- Lines the hollow axis of a large robot joint, so that a loose cable bundle can twist there, away from gears and grease.
- Datum: the reducer's output face, z toward the motor. The tube turns with the output, at up to 160°/s.
- Output: bore Ø80.1, with a recess Ø94.1, 4 mm deep, in its face. The next link is bolted flat against that face and has a Ø80 hole.
- A lip seal for an 80 mm shaft stands at z = 137 to 147. The gear case ends at z = 163, with a Ø83 hole.
- Grease must not pass between tube and output either.
- The bundle needs guiding to at least 40 mm beyond the output face, into the link.
- Two joints in each robot: 800 a year.

The cables want the widest bore that the reducer leaves. With 80 mm outside, a 72 mm bore leaves a 4 mm wall, enough for an O-ring groove 1.5 mm deep.

A collar, Ø94 and 4 mm thick, fills the recess in the output. The link closes over it, so the tube needs no screws. Behind it, the groove at z = 12 holds a 2 mm O-ring, squeezed to 1.55 mm against the bore. The Ø80 surface runs on to z = 162 as the track of the lip seal. It passes the seal at only 0.11 m/s, so turned C45 serves.

On the link's side the tube drops to Ø78, to clear the Ø80 hole, and goes on 45 mm. The cables then lie along the axis over a longer way, which spreads their twist. That mouth has a 2 mm chamfer inside and the other end 1 mm, to spare the cables.

All of it is round, so it is turned from tube.

CAD program (CadQuery, mm):

```python
"""Main cable tube."""

import cadquery as cq

LEAD_IN = 0.5
CASE_TOP = 105
TUBE, TUBE_OUT = (72, 80), 45
LID_T = 58
TUBE_WALL = 3
TUBE_GROOVE = (12, 14.65)


def broken(profile):
    """A half section of (diameter, z) or (diameter, z, chamfer) as points (radius, z)."""
    points = [cq.Vector(p[0] / 2, p[1]) for p in profile]
    cut = []
    for before, at, after, given in zip(points[-1:] + points, points, points[1:] + points[:1], profile):
        cut += [at + (other - at).normalized() * given[2] for other in (before, after)] if len(given) > 2 else [at]
    return [(p.x, p.y) for p in cut]


def cable_tube_profile():
    """It runs on past the output into the link, so that the harness lies along the axis far enough for its twist."""
    (bore, d), spout = TUBE, TUBE[0] + 2 * TUBE_WALL
    end, (z0, z1) = CASE_TOP + LID_T - 1, TUBE_GROOVE
    return [(bore, -TUBE_OUT, 2), (spout, -TUBE_OUT, LEAD_IN), (spout, 0), (d + 14, 0, LEAD_IN), (d + 14, 4), (d, 4), (d, z0), (d - 3, z0), (d - 3, z1), (d, z1),
            (d, end, 1), (bore, end, 1)]


profile = cable_tube_profile()

result = cq.Workplane("XZ").polyline(broken(profile)).close().revolve(360, (0, 0, 0), (0, 1, 0))
```
